Insulates one end of a nine-tooth stator from its coils; the same part serves both ends. Heights run outward from the stack's face, angles from x.

- Tooth centrelines at 110 degrees and every 40.
- End sheets, 1.75 mm deep: teeth 3.3 mm wide, slot floor at radius 24.05. Top slot (90 degrees): notch 2.2 wide, to radius 24.8.
- Sheets below: teeth 5.4 wide, floor at 23, mouth 2.4.
- Slot liners, 0.35 thick, end 1.25 above the face.
- Coil heads: radius 17 to 22, 3.5 high.
- 18 wrap pins, 0.8 mm, with a knurled foot, at radius 15.74, 7.7 degrees either side of each tooth; dip-soldered.
- Ring board, 48 x 1.6, underside at 8.3; edge notches 3.6 wide at 30, 130 and 250 degrees.
- Rotor 28 mm; surrounding bore 48.9 mm at its narrowest.
- Creepage to iron 3 mm; 130 °C.
- 12,000 a year.

Heat from soldering and winding, thin walls and 12,000 pieces a year lead to injection moulding in PPS-GF40. The tool parts at the face that lies on the stack.

A 1.8 mm floor covers the tooth ends. Skirts with walls that taper from 0.97 mm to 0.88 mm at the tip reach 1.7 mm into the wide slots, and their insides carry on the shape of the slots below. A 0.5 mm ledge hides each liner's end. From there to the iron the path is 1.25 + 1.7 mm along the liner plus its 0.35 mm thickness, 3.3 mm in all.

Fences 4 mm high stand inside the 3.5 mm coil heads and keep the wire out of the bore. They also hold the wrap pins, in holes 3 mm deep and 0.04 mm undersize.

The outer rim is 6.5 mm high and carries the board clear of the coils. Three pegs on it are unevenly spaced, so the board fits one way. A 2 mm key in the top slot sets the angle on the stack.

The model, in CadQuery:

```python
"""End insulator. Covers the teeth's ends. Its skirts sit in the end sheets' slots and overlap the liners; fences and rim keep the coils in, and three pegs clock the board."""

import math
import cadquery as cq

DRAFT_IN = 3
SHEET_T = 0.35
END_SHEETS = 5
SLOTS, STATOR_BORE, TOOTH_W = 9, 29, 5.4
SLOT_MOUTH, SLOT_NECK, TIP_ANGLE, SLOT_FLOOR, SLOT_R = 2.4, 15.6, 70, 23, 1.2
SLOT_ANGLE, HALF_PITCH = 90, 180 / SLOTS  # a slot lies at the top
TOOTH_ANGLES = [SLOT_ANGLE + HALF_PITCH * (2 * k + 1) for k in range(SLOTS)]
LINER_T = 0.35
SLOT_PLAY = 0.05
LINED = SLOT_PLAY + LINER_T
INSULATOR_D, INSULATOR_BORE, INSULATOR_T, INSULATOR_WALL = 48.4, 29.2, 1.8, 1
SKIRT_T, SKIRT_H, LEDGE_T = 1, END_SHEETS * SHEET_T - SLOT_PLAY, 0.5  # the liner ends inside the skirt, under a ledge
KEY_W, KEY_OUT = 2, 24.7  # clocks an insulator in the top slot
RIM_H, FENCE_H, FENCE_D, PEG_W, PEG_ANGLES = 6.5, 4, 33.7, 3, (30, 130, 250)
TERMINAL_D = 0.8
TERMINAL_DEEP = 3
TERMINAL_GRIP = 0.04
TERMINAL_ALONG = 15.6
TERMINAL_SIDE = 2.1
BOARD_T = 1.6


def tan(degrees):
    return math.tan(math.radians(degrees))


def polar(radius, degrees):
    return radius * math.cos(math.radians(degrees)), radius * math.sin(math.radians(degrees))


TERMINALS = [polar(math.hypot(TERMINAL_ALONG, TERMINAL_SIDE), a + side * math.degrees(math.atan2(TERMINAL_SIDE, TERMINAL_ALONG))) for a in TOOTH_ANGLES for side in (-1, 1)]


def half_section(points):
    """A half section through the axis from (radius, z) points."""
    return cq.Workplane("XZ").polyline(points).close()


def slot_side(along, inset=0):
    """Half the width of a stator slot at this distance from the axis."""
    return along * tan(HALF_PITCH) - (TOOTH_W / 2 + inset) / math.cos(math.radians(HALF_PITCH))


def mirrored(half):
    """An outline that is symmetric about x, from its upper half."""
    return [*[(u, -v) for u, v in half], *half[::-1]]


def slot_half(inset=0, mouth=SLOT_MOUTH):
    """Mouth, back of the tooth's tip, flank and floor of a slot along x, drawn in by inset."""
    back = lambda v: SLOT_NECK + inset / math.sin(math.radians(TIP_ANGLE)) + (v - SLOT_MOUTH / 2) / tan(TIP_ANGLE)
    root, floor = back(slot_side(0, inset)) / (1 - tan(HALF_PITCH) / tan(TIP_ANGLE)), SLOT_FLOOR - inset
    return [(STATOR_BORE / 2 - 1, mouth / 2), (back(mouth / 2), mouth / 2), (root, slot_side(root, inset)), (floor, slot_side(floor, inset))]


def wide_slot_half(grow):
    """The slot of an end sheet, whose teeth have no tips."""
    return [(along, slot_side(along, -grow)) for along in (STATOR_BORE / 2 - 1.5, SLOT_FLOOR + grow)]


def slot_outline(half, z=0):
    points = [cq.Vector(u, v, z) for u, v in mirrored(half)]
    slot = cq.Face.makeFromWires(cq.Wire.makePolygon(points, close=True))
    corners = cq.Workplane(obj=slot).vertices(">X").vals()
    return slot.fillet2D(SLOT_R + half[-1][0] - SLOT_FLOOR, corners).outerWire()


def slot_solid(low, low_z, high, high_z):
    """A slot that tapers from one half outline to another."""
    return cq.Solid.makeLoft([slot_outline(low, low_z), slot_outline(high, high_z)], True)


def in_all_slots(solid):
    """Copies of a solid that lies along x, one at each slot."""
    turns = [cq.Location((0, 0, 0), (0, 0, 1), SLOT_ANGLE + 2 * HALF_PITCH * k) for k in range(SLOTS)]
    return cq.Compound.makeCompound([solid.moved(turn) for turn in turns])


outer, inner, fence, t = INSULATOR_D / 2, INSULATOR_BORE / 2, FENCE_D / 2, INSULATOR_T
rim, ledge, wall, lean = t + RIM_H, t - LEDGE_T, INSULATOR_WALL, 0.06
skirt = slot_solid(wide_slot_half(SKIRT_T - lean), -SKIRT_H, wide_slot_half(SKIRT_T), 0)
liner_way = slot_solid(slot_half(-lean, SLOT_MOUTH + 2 * lean), -SKIRT_H, slot_half(), ledge)
wire_way = slot_solid(slot_half(LINED), ledge, slot_half(LINED - lean, SLOT_MOUTH + 2 * lean), t + FENCE_H)

peg_blocks = (
    cq.Workplane("XY", origin=(0, 0, rim))
    .pushPoints([cq.Location((*polar(outer, angle), 0), (0, 0, 1), angle) for angle in PEG_ANGLES])
    .rect(2 * PEG_W, PEG_W)
    .extrude(BOARD_T, taper=DRAFT_IN)
)
pegs = (
    half_section([(outer - wall + lean, rim), (outer - lean, rim), (outer - lean - 0.02, rim + BOARD_T), (outer - wall + lean + 0.02, rim + BOARD_T)])
    .revolve()
    .intersect(peg_blocks)
)

key = cq.Workplane("XY", origin=(0, KEY_OUT - 0.5, -SKIRT_H)).box(KEY_W, 1, SKIRT_H, centered=(True, True, False))
bore = half_section([(0, -SKIRT_H), (inner + 2 * lean, -SKIRT_H), (inner + 0.01, ledge), (inner + lean, t + FENCE_H), (0, t + FENCE_H)]).revolve()
insulator = (
    half_section([(inner, 0), (outer + lean, 0), (outer, t), (outer - lean, rim), (outer - wall + lean, rim), (outer - wall, t), (fence, t),
                  (fence - lean, t + FENCE_H), (inner, t + FENCE_H)])
    .revolve()
    .union(in_all_slots(skirt))
    .union(key)
    .cut(bore)
    .cut(in_all_slots(liner_way))
    .cut(in_all_slots(wire_way))
    .copyWorkplane(cq.Workplane("XY", origin=(0, 0, t + FENCE_H)))
    .pushPoints(TERMINALS)
    .cskHole(TERMINAL_D - TERMINAL_GRIP, TERMINAL_D + 0.2, 60, TERMINAL_DEEP)
    .union(pegs)
)

result = insulator
```
